- One of two parallel guide bars, 60 mm apart, that carry a cutting torch up and down.
- Each slides in a sealed ball bush for 12 mm shafting, 57 mm long.
- A torch clamp is fixed under the lower ends and a bridge on the upper ends. Each has a 6.6 mm hole on the bar's axis; the clamp is 20 mm thick, the bridge 6.
- Stroke between the stops: 103 mm. At the top, the clamp meets the bush's lower end.
- A fixed plate lies 171 mm above the bush's lower end. The bridge and its screw heads, 3.3 mm high, must stay under it.
- Torch, lead and hoses pull down with 45 N, 110 mm from the middle between the bars and in line with both.
- Spatter, dust and fumes.
- 800 a year.

Balls run straight on this bar, so it needs a hard, ground surface, and fumes call for protection against rust. Hard-chromed, hardened h6 shafting gives both as stock; it is cut to length and its ends are worked.

The length follows from the stroke. Clamp and bridge must be at least 57 + 103 = 160 mm apart. The fixed plate allows 171 - 6 - 3.3 = 161.7, so the bar is 160 mm.

Each end has an M6 thread, 14 mm deep, in the core, which stays soft under the hardened skin. The screws then lie on the axis, and nothing breaks the running surface. Chamfers of 0.5 mm lead the bar past the bush's seals.

The load is light: 45 × 110 = 5 N m, half on each bar. At the drilled ends that gives about 16 MPa. The diameter is there for the bush, not for strength.

CAD program (CadQuery, mm):

```python
"""Lifting bar."""

import cadquery as cq

PLATE_T = 3
LIFT_T = 10
LIFT_BAR_D = 12
LIFT_UP = 6
LIFT_DOWN = 97
FLANGE_T = 6
YOKE_H = 18
BUFFER_H = 20
STRIKER_Z = LIFT_T + BUFFER_H + LIFT_DOWN
BRIDGE_Z = STRIKER_Z + PLATE_T + YOKE_H
CLAMP_T = 20
CLAMP_Z = -FLANGE_T - LIFT_UP - CLAMP_T
THREAD_D, PITCH, THREAD_L = 6, 1, 14

LIFT_BAR_L, LIFT_BAR_LEAD = BRIDGE_Z - CLAMP_Z - CLAMP_T, 0.5

# hard-chromed h6 shafting
bar = (
    cq.Workplane("XY")
    .circle(LIFT_BAR_D / 2)
    .extrude(LIFT_BAR_L)
    .edges("%CIRCLE")
    .chamfer(LIFT_BAR_LEAD)
)

# tapped hole in each end: the thread, then the core running two pitches deeper
for end in ("<Z", ">Z"):
    bar = (
        bar.faces(end)
        .workplane(origin=(0, 0, 0))
        .cboreHole(THREAD_D - PITCH, THREAD_D, THREAD_L, depth=THREAD_L + 2 * PITCH)
    )

result = bar
```
